Design the start button of a household robot vacuum.

- It passes a finger's push to a small switch under the lid.
- Datum: the lid's deck, z = 0, on the button's axis.
- Switch: its plunger is 3.5 mm across, with its top at z = -7.4. It needs 1.6 N and moves 0.25 mm.
- Guide: a hole 4.25 mm across through the deck, from z = 0 to -6.
- Surrounding ring: bore 21.3 mm from z = 1.95 to 3.4. Below that lip it is 23.7 mm wide, down to the deck.
- The button goes in from above before the ring. It must stay in when the robot is upside down, and rattle less than 0.5 mm.
- Touched daily, sometimes with damp hands.
- One per robot, 100,000 a year.

One moulding does three jobs: cap, guide and plunger. A stem 4 mm thick at the cap tapers to 3.8 mm at its foot, runs in the deck's hole and ends on the switch at z = -7.4, so there is no dead travel.

The cap is 21 mm across, which leaves 0.15 mm to the ring at each side. A flange 23.2 mm across and 1.1 mm thick sits under the ring's lip with 0.35 mm of play. Its underside is 0.5 mm above the deck, twice the switch's stroke, so a straight push reaches the switch's end before the flange can land.

The top is slightly domed, up to z = 3.5. I use polycarbonate coloured right through: there is no paint for fingers to wear off. The gate is on the edge of the flange, hidden under the ring.

The model, in CadQuery:

```python
"""Button."""

import cadquery as cq

PCB = 1.6
TOP_Z = 75
PLATE_T = 3
DECK_Z = TOP_Z - PLATE_T
BUTTON_D = 21
BUTTON_RIM = 1.1
STEM_D = 4
BUTTON_FLANGE = (0.5, 1.6)
BOARD_Z = 58
TACT_H = 5

r, foot, (low, high) = BUTTON_D / 2, BOARD_Z + PCB + TACT_H - DECK_Z, BUTTON_FLANGE
button = (
    cq.Workplane("XZ")
    .moveTo(0, foot)
    .lineTo(STEM_D / 2 - 0.1, foot)
    .lineTo(STEM_D / 2, low)
    .lineTo(r + BUTTON_RIM, low)
    .lineTo(r + BUTTON_RIM, high)
    .lineTo(r, high)
    .lineTo(r - 0.05, PLATE_T + 0.1)
    .threePointArc((r / 2, PLATE_T + 0.4), (1, PLATE_T + 0.5))
    .lineTo(0, PLATE_T + 0.5)
    .close()
    .revolve(360, (0, 0, 0), (0, 1, 0))
)

result = button
```
